Four of these keep a loop of springy 0.9 mm buffered fibres in order on the coated steel floor of a rack enclosure, up to 24 strands passing through one guide. Fitters must be able to add or take out a fibre anywhere along its length, with one hand and no tool, while the strands push upward and must not escape by themselves. The floor has no holes for it, the lid is 38 mm above, and one guide's middle stands 21 mm from the axis of a 12 mm post in line with the strands; the yearly need is 16,000.

A fibre has to go in sideways, anywhere along its length, so the guide is a loop with a slit along its top. One side ends in a small lip. From the other side a long arm arches over and ends under that lip. A finger presses the arm down and the fibre slips in; strands that push up from inside shut the arm against the lip.

The arm's length gives it its spring, in PVC 1.4 mm thick. The section is the same all along, so the mould opens lengthwise without slides. For draft, the wall thins from 1.4 mm in the middle to 1.1 at both ends.

The post leaves 15 mm on one side of the middle, so the guide is 27 long, 13.5 each way. It is about 30 mm across, and its flat base takes a 26 mm square of foam tape, since the floor can't be drilled.

CAD program (CadQuery, mm):

```python
"""Fibre guide. The arm is pressed down to let fibres in; fibres that push it up shut it against the lip."""

import cadquery as cq

GUIDE_L = 27
GUIDE_T = 1.4
GUIDE_LINE = [(7.2, 13.3), (4.4, 13.3), (0.2, 0.7), (29.6, 0.7), (28.8, 11.8), (17, 13.8), (5.9, 10.7)]
GUIDE_RADII = [1.2, 1.2, 2.5, 4, 20]


def strip(plane, line, thickness, radii):
    """The section of a bent strip, from its middle line."""
    points = [cq.Vector(x, y) for x, y in line]
    # the line turns left at every corner, so its right side is the outside
    normals = []
    for a, b in zip(points, points[1:]):
        d = (b - a).normalized()
        normals.append(cq.Vector(d.y, -d.x))

    def place(origin, normal, distance):
        p = origin + normal * distance
        return (p.x, p.y)

    corners = []
    for p, n1, n2, r in zip(points[1:-1], normals, normals[1:], radii):
        centre = p - (n1 + n2) * (r / (1 + n1.dot(n2)))
        corners.append((centre, n1, (n1 + n2).normalized(), n2, r))

    half = thickness / 2
    section = plane.moveTo(*place(points[0], normals[0], half))
    for centre, n1, middle, n2, r in corners:
        section = section.lineTo(*place(centre, n1, r + half)).threePointArc(
            place(centre, middle, r + half), place(centre, n2, r + half)
        )
    section = section.lineTo(*place(points[-1], normals[-1], half))
    section = section.lineTo(*place(points[-1], normals[-1], -half))
    for centre, n1, middle, n2, r in reversed(corners):
        section = section.lineTo(*place(centre, n2, r - half)).threePointArc(
            place(centre, middle, r - half), place(centre, n1, r - half)
        )
    return section.lineTo(*place(points[0], normals[0], -half)).close()


sections = []
for s in (-1, 0, 1):  # draft from the middle to both ends
    plane = cq.Workplane("XZ").workplane(offset=s * GUIDE_L / 2)
    sections.append(strip(plane, GUIDE_LINE, GUIDE_T - abs(s) * 0.3, GUIDE_RADII).val())

guide = cq.Workplane(obj=cq.Solid.makeLoft(sections, True)).clean()

result = guide
```
